Close the top of an upright aluminium tube, 60 mm outside with a 2 mm wall, so that no dust falls on the robot shaft that rises inside it. At the top of its stroke the 25 mm shaft ends 15 mm below the tube's rim and may overrun by 10 mm more, followed 5 mm lower by a 44 mm collar. The closure is in plain view, carries no working load and must stay on while the arm swings; 600 are needed a year.

Nothing loads this part, but an overrunning shaft comes within 5 mm of the tube's rim. A solid plug would be struck, so the 8 mm spigot is hollowed to 50 mm.

The cap is turned from 6061-T6 bar and painted. Turning needs no mould, which suits 600 a year. The spigot is 55.85 mm, leaving 0.15 mm in the 56 mm bore for adhesive over about 1,400 mm², so no screws show.

The top is a 2 mm disc, flush with the tube at 60 mm. Its upper edge has a 0.5 mm chamfer. The lower edge is left square, so that no groove shows where it meets the tube.

The part in build123d (millimetres):

```python
"""Tube cap."""

from build123d import *

LEAD_IN = 0.5
TUBE_D = 60
TUBE_WALL = 2
FLIP = Rot(180, 0, 0)


def on(places, z=0, below=False):
    """Places on a face that looks up, or down."""
    return Locations(*[Pos(x, y, z) * (FLIP if below else Rot()) for x, y in places])


def spun(points):
    """A body of revolution from its half section (radius, z)."""
    with BuildPart() as body:
        with BuildSketch(Plane.XZ):
            Polygon(*points, align=None)
        revolve(axis=Axis.Z)
    return body.part


def steps(z, *lands, inside=False, edge=LEAD_IN):
    """A turned outline from z upward through lands (diameter, length), with a chamfer on each edge that stands out."""
    points, out = [], -1 if inside else 1
    for k, (d, length) in enumerate(lands):
        r, c = d / 2, min(edge, length / 4)
        starts = k == 0 or out * (d - lands[k - 1][0]) > 3 * c
        ends = k == len(lands) - 1 or out * (d - lands[k + 1][0]) > 3 * c
        points += [(r - out * c, z), (r, z + c)] if starts else [(r, z)]
        z += length
        points += [(r, z - c), (r - out * c, z)] if ends else [(r, z)]
    return points


def turn(outer, bore=None):
    """Revolves an outline and its bore into the piece being built."""
    add(spun(outer + (bore[::-1] if bore else [(0, outer[-1][1]), (0, outer[0][1])])))


def sink(d, depth, edge=0):
    """A flat-bottomed hole at each current place; a seat has a lead-in."""
    mouth = [(d / 2 + edge, 0), (d / 2, -edge)] if edge else [(d / 2, 0)]
    add(spun([(0, 0), *mouth, (d / 2, -depth), (0, -depth)]), mode=Mode.SUBTRACT)


TUBE_CAP_H, TUBE_CAP_SPIGOT = 2, 8
TUBE_CAP_OUTER = steps(-TUBE_CAP_SPIGOT, (TUBE_D - 2 * TUBE_WALL - 0.15, TUBE_CAP_SPIGOT), (TUBE_D, TUBE_CAP_H))
TUBE_CAP_OUTER[3:5] = [(TUBE_D / 2, 0)]
TUBE_CAP_HOLLOW = TUBE_D - 10

with BuildPart() as part:
    turn(TUBE_CAP_OUTER)
    with on([(0, 0)], -TUBE_CAP_SPIGOT, below=True):
        sink(TUBE_CAP_HOLLOW, TUBE_CAP_SPIGOT)

result = part.part
```
